- Connects one solid copper wire to a circuit board when a 110 tool pushes the wire in from above, without stripping.
- Wire: copper 0.40 to 0.64 mm, mostly 0.51; insulation 0.8 to 1.1 mm. It comes to rest on a plastic floor 10.1 mm above the board.
- Board: 1.2 mm thick, hole 1.0 mm, with 0.7 mm free underneath. The terminal must stand upright by itself until it is soldered.
- Plastic block, pushed over it afterwards: a groove 0.7 x 2.75 mm at the board, each side leaning in by 0.5°, closed at 13.7 mm height. The block must stay down on the terminal.
- The tool's blow goes through the terminal into the board.
- 1.5 A; indoors, -10 to 60 °C.
- Eight per jack: 16,000,000 a year.

A flat fork does the whole job, so at sixteen million a year it is simply blanked from strip, with no bends. The strip is phosphor bronze, 0.4 mm thick, spring temper, tinned over nickel for soldering and for the copper joint.

The slot is 0.32 mm wide, under the thinnest copper, and runs down to 5.2 mm above the board. A 0.51 mm wire spreads each tine by 0.095 mm, 5.3 mm above the root: 3 x 110,000 x 0.0386 x 0.095 / 5.3³ = 8 N, with about 490 MPa at the root. The tines taper towards the tip, which spreads the stress. A 0.64 mm wire bends them slightly for good.

A V, 1.2 mm wide, leads the wire in and cuts the insulation.

The pin is 1.0 x 0.4 mm, 1.08 across its corners, so it bites in the 1.0 mm hole. Shoulders beside it pass the blow to the board. Barbs 2.8 mm wide, 2.5 mm up, grip the groove, which is 2.71 mm wide there.

The model, in CadQuery:

```python
"""Terminal. The V leads the wire between the tines, which cut its insulation and squeeze the copper."""

import cadquery as cq

PIN_HOLE = 1
TAIL_L = 1.6
FORK_T, FORK_W, FORK_H, FORK_GAP, FORK_ROOT = 0.4, 2.6, 13.6, 0.32, 5.2
TIP_W, VEE_W, VEE_H, BARB_W, BARB_Z, BARB_L = 1.8, 1.2, 1, 2.8, 2.5, 0.8
PIN_W = PIN_HOLE  # the pin's corners bite into its hole, so that the fork stands upright for soldering
FORK_SIDE = [(PIN_W / 4, -TAIL_L), (PIN_W / 2, PIN_W / 2 - TAIL_L), (PIN_W / 2, 0), (FORK_W / 2, 0), (FORK_W / 2, BARB_Z),
             (BARB_W / 2, BARB_Z), (FORK_W / 2, BARB_Z + BARB_L), (FORK_W / 2, FORK_ROOT), (TIP_W / 2, FORK_H), (VEE_W / 2, FORK_H)]
FORK_OUTLINE = [*FORK_SIDE, (0, FORK_H - VEE_H), *[(-x, y) for x, y in reversed(FORK_SIDE)]]

slot = (
    cq.Workplane("XY", origin=(0, FORK_H, 0))
    .slot2D(2 * (FORK_H - FORK_ROOT), FORK_GAP, 90)
    .extrude(FORK_T, both=True)
)
terminal = cq.Workplane("XY").polyline(FORK_OUTLINE).close().extrude(FORK_T / 2, both=True).cut(slot)

result = terminal
```
